A gearbox hangs under the 2.5 mm acrylic deck of a toy-sized robot, clamped between two of these hangers. Heights are from the wheel axle.

- The deck's top is at +14 mm. The hanger drops in from above through a slot 2.7 by 11.2 mm; on one side of the gearbox the slot is an open recess, 1.3 mm deep, in the deck's edge.
- The gearbox has a flat side and two 3.1 mm through holes, at +8.75 and −8.75, on the slot's centreline. M3 screws pass through both hangers and the gearbox.
- When a wheel stalls, each hanger is pulled down with up to 12 N.
- Hole pitch and deck thickness vary a little from batch to batch.
- 80,000 a year, for indoor use.

The slot wants a flat piece of about 2.5 mm, which is the deck's own thickness. I cut the hanger by laser from the same acrylic sheet, so it costs little more than the cutting time.

It is a T. The stem is 11 wide, with 0.2 mm of play in the slot, and the 15 by 5 head rests about 1.9 mm on the deck at each end of the slot. In the open recess only about half its thickness is carried, which makes 12 / (2 × 1.9 × 1.2) = 2.6 MPa. Overall it is 32 tall, which leaves 2.5 mm of land under the lower hole.

That hole is round, 3.4, and sets the height. The upper one is a slot 4.6 long, so a small error in pitch doesn't strain the acrylic. At the holes the section is 7.6 × 2.5 = 19 mm², and 12 N gives 0.6 MPa. The foot's corners have a 2 mm radius, to lead it into the slot.

The part in build123d (millimetres):

```python
"""Motor tab. Its origin is level with the axle."""

from build123d import *

SHEET_T = 2.5  # deck and tabs are nested on one sheet
DECK_Z = 44
M3_HOLE = 3.4
TAB_H = 32
TAB_W = 11
TAB_HEAD = (15, 5)
TAB_SLOT_L = 4.6
TYRE_D = 65
AXLE_Z = TYRE_D / 2
MOUNT_PITCH = 17.5

shoulder = DECK_Z + SHEET_T - AXLE_Z
foot = shoulder + TAB_HEAD[1] - TAB_H
with BuildPart() as tab:
    with BuildSketch() as outline:
        with Locations((0, foot)):
            Rectangle(TAB_W, shoulder - foot, align=(Align.CENTER, Align.MIN))
        with Locations((0, shoulder)):
            Rectangle(*TAB_HEAD, align=(Align.CENTER, Align.MIN))
        fillet(outline.vertices().group_by(Axis.Y)[0], 2)
        fillet(outline.vertices().group_by(Axis.Y)[-1], 0.8)
        with Locations((0, -MOUNT_PITCH / 2)):
            Circle(M3_HOLE / 2, mode=Mode.SUBTRACT)
        with Locations((0, MOUNT_PITCH / 2)):
            SlotOverall(TAB_SLOT_L, M3_HOLE, rotation=90, mode=Mode.SUBTRACT)
    extrude(amount=SHEET_T / 2, both=True)

result = tab.part
```
